Design the link between a feather lure and the toy car that trails it. The car ends in a soft ring, 14.6 mm inside, of round section 3 mm thick. The lure is a feather tuft on a bound quill, 5.6 mm across and 12.5 mm long, weighing 0.5 g, and it is fixed in the link for good.

The owner puts the link on the ring and takes it off by hand. It must swing freely and stay on while the car turns and the cat bats at the feathers. In a hard pull it has to let go before the ring's stem does, which comes out of the car at about 20 N. Teeth and claws will get at it. Lure and link together may weigh 3 g. Quantity: 200,000 a year.

The link is an open hook over a sleeve, in one piece. It has to spring open again and again, and under teeth, so it is nylon 6, injection moulded. The mould parts in the plane of the hook, and a slide cores the sleeve.

The hook's wire is 2 mm thick round an eye of 3.5 mm, which leaves the 3 mm ring 0.5 mm of play to swing in. The gap is at the top of the eye, in line with the sleeve: two equal legs curl in to tips 1.5 mm apart, and each springs 0.75 mm to pass the ring. That strains the wire by 3 x 0.75 x 1 / 9.7² = 2.4%, under the 4% or so at which dry nylon yields, so it springs back. Round tips lead the ring in and out.

A hook with its gap at the side would not let go before the stem. A pull on the feathers would draw the ring into the crown of the hook, away from the gap, and the wire would have to unbend. Fully yielded, it carries 2³/6 mm³ x 45 MPa = 60 N mm in damp nylon; at a lever of 2.75 mm that is 22 N, and in dry nylon nearly twice as much, against 20 N for the stem. With the gap at the top, the same pull draws the ring straight out between the tips. They stand 9.7 mm above the sleeve, where a leg in damp nylon has a stiffness of 3 x 1000 MPa x 0.79 mm⁴ / 9.7³ mm³ = 2.6 N/mm. The pull peaks when each leg has sprung about 0.5 mm and pushes back with 1.3 N. The ring then meets the tips at a slope of 26 degrees, and with a friction of 0.4 the pull is 2 x 1.3 N x 1.1 = 2.9 N; dry nylon is 2.8 times as stiff. So I estimate 3 N in damp nylon and 8 N in dry, on or off, to be tested. Tips 2 mm apart would hold with under 2 N in damp nylon. The car weighs 75 g, or 0.7 N, so at 3 N the link stays on when the cat drags or lifts the car by the feathers; whether it also stays on when a claw jerks them is to be tested in damp nylon.

The sleeve is 8 mm across and 14 long. Its bore narrows to 5.65 mm and is 12.5 deep, with a shoulder that stops the quill.

The model, in CadQuery:

```python
"""Teaser clip. A sleeve for the feathers under a hook that is open at the top, whose two legs spring by 0.75 each to pass the ring. The origin is the middle of the hook's eye."""

from math import radians, tan
import cadquery as cq

draft = 0.5
gap = 0.1  # small allowance; half of it is the quill's play in the bore
sleeve_d, sleeve_l, sleeve_drop, hook_r, hook_wire = 8, 14, 7.6, 2.75, 2
hook_curl = 50.5  # degrees that each leg curls in, which leaves 1.5 between the tips
quill_d, quill_l = 5.6, 12.5


def post(at, d, end, root, slope=draft):
    """A round boss or hole along z, d across at its end and wider by the draft at its root."""
    h = abs(root - end)
    return cq.Solid.makeCone(d / 2, d / 2 + h * tan(radians(slope)), h, cq.Vector(*at, end), cq.Vector(0, 0, root - end))


foot, wire_r = -sleeve_drop - sleeve_l, hook_wire / 2
clip = (
    cq.Workplane("XY")
    .workplane(offset=-sleeve_drop)
    .circle(sleeve_d / 2)
    .extrude(-sleeve_l)
    .edges("%CIRCLE")
    .fillet(0.3)
)

# Two equal legs curl in over the ring, so that a hard pull on the feathers draws it out between their tips
leg = [(-sleeve_drop - 0.4, 2.9, 2.4), (-sleeve_drop + 1.2, 2.85, 1.4), (-sleeve_drop + 3.2, hook_r, wire_r + gap), (0, hook_r, wire_r)]
for side in (1, -1):
    sections = [
        cq.Wire.makeEllipse(
            wire_r if z > -sleeve_drop else wire_r - 0.3,
            half,
            cq.Vector(side * x, 0, z),
            cq.Vector(0, 0, 1),
            cq.Vector(1, 0, 0),
        )
        for z, x, half in leg
    ]
    curl = (
        cq.Workplane("XY")
        .moveTo(side * hook_r, 0)
        .circle(wire_r)
        .revolve(hook_curl, (0, 0, 0), (0, -side, 0))
    )
    # Round tips lead the ring in and out
    tip = (
        cq.Workplane("XY")
        .sphere(wire_r, angle1=0)
        .translate((side * hook_r, 0, 0))
        .rotate((0, 0, 0), (0, 1, 0), -side * hook_curl)
    )
    clip = clip.union(cq.Workplane(obj=cq.Solid.makeLoft(sections))).union(curl).union(tip)

clip = clip.cut(cq.Workplane(obj=post((0, 0), quill_d + gap / 2, foot + quill_l, foot)))
clip = clip.cut(cq.Workplane(obj=post((0, 0), quill_d - 1.4, -sleeve_drop + gap, foot)))

result = clip
```
